A motor's drum holds 28 magnets, glued evenly round its bore. At the front, the drum itself spaces them; this part does so at the rear while the glue cures, and stays in.

Interfaces, from the magnets' rear faces:
- The magnets are 7.4 mm wide and 2 mm thick, against an 85 mm bore.
- The bore keeps its diameter for 1 mm behind them, then widens.
- A fixed part lies 1.7 mm behind them.
- A fixed stator, 80 mm across, stands inside.

It must go on by a straight push, correct small errors in spacing, carry no magnetic flux, and survive 100 °C. It is glued to the drum. We need 1,500 a year, with no hand finishing of its outside.

Twenty-eight equal spaces are slow to mill but come free in a mould, so this is a comb in PBT-GF30: non-magnetic, stiff and fit for 100 °C.

Its back is a ring 1 mm thick, which ends level with the 85 mm bore and stays 0.7 mm from the fixed part. Fingers 3 mm high reach between the magnets. The notches are 7.5 mm wide, 0.1 mm more than a magnet, and 0.5 mm lead-ins steer each one into place.

The outside is 84.8 mm, so it enters the bore freely and leaves room for glue. The 81.4 mm inside clears the stator by 0.7 mm. Both have 1 degree of draft toward the fingertips.

Four gates sit on flats 0.5 mm deep. Their stubs stay below the round outside, so nobody has to trim them flush.

The part in CadQuery (millimetres):

```python
"""Magnet keeper."""

import math
import cadquery as cq

CHAMFER = 0.5
LEAD_IN = 0.3
STATOR_D = 80
POLES = 28
AIR_GAP = 0.5
MAGNET_T = 2
RING_BORE = STATOR_D + 2 * (AIR_GAP + MAGNET_T)
SPIGOT_BORE = 81.4
FINGER_H, NOTCH_W = 3, 7.5  # fingers on drum and keeper space the magnets at both ends
KEEPER_D, KEEPER_L, KEEPER_DRAFT = 84.8, 1, 1
KEEPER_GATES, GATE_FLAT = 4, 0.5  # each gate lies on a flat of the rim, so that its stub clears the drum's bore
KEEPER_TAPER = 2 * (KEEPER_L + FINGER_H) * math.tan(math.radians(KEEPER_DRAFT))
KEEPER_SECTION = [(KEEPER_D, -KEEPER_L), (KEEPER_D - KEEPER_TAPER, FINGER_H, LEAD_IN), (SPIGOT_BORE + KEEPER_TAPER, FINGER_H), (SPIGOT_BORE, -KEEPER_L)]


def chamfered(corners):
    """The corners of a half section as (radius, station), each chamfer drawn out."""
    points = [cq.Vector(c[0] / 2, c[1]) for c in corners]
    out = []
    for k, (corner, p) in enumerate(zip(corners, points)):
        beside = (points[k - 1], points[(k + 1) % len(points)])
        out += [p + (q - p).normalized() * corner[2] for q in beside] if len(corner) > 2 else [p]
    return [(p.x, p.y) for p in out]


def cut_around(body, tool, count):
    """Cut the tool from the body at equal steps about the axis."""
    for k in range(count):
        body = body.cut(tool.rotate((0, 0, 0), (0, 0, 1), 360 * k / count))
    return body


def notches(floor):
    """A notch for a magnet, from its floor up to the fingers' tips, with a lead-in on both flanks."""
    flank = [(NOTCH_W / 2, floor), (NOTCH_W / 2, floor + FINGER_H - CHAMFER), (NOTCH_W / 2 + CHAMFER, floor + FINGER_H)]
    return (
        cq.Workplane("YZ")
        .workplane(offset=STATOR_D / 2)
        .polyline(flank + [(-y, z) for y, z in flank[::-1]])
        .close()
        .extrude(2 * MAGNET_T)
    )


keeper = (
    cq.Workplane("XZ")
    .polyline(chamfered(KEEPER_SECTION))
    .close()
    .revolve(360, (0, 0, 0), (0, 1, 0))
)
keeper = cut_around(keeper, notches(0), POLES)

flat = KEEPER_D / 2 - GATE_FLAT
relief = (  # flats for the gates, with the rim's draft
    cq.Workplane("XZ")
    .polyline([(flat, -KEEPER_L), (RING_BORE / 2, -KEEPER_L), (RING_BORE / 2, FINGER_H), (flat - KEEPER_TAPER / 2, FINGER_H)])
    .close()
    .extrude(KEEPER_D / 4, both=True)
)
keeper = cut_around(keeper, relief, KEEPER_GATES)

result = keeper
```
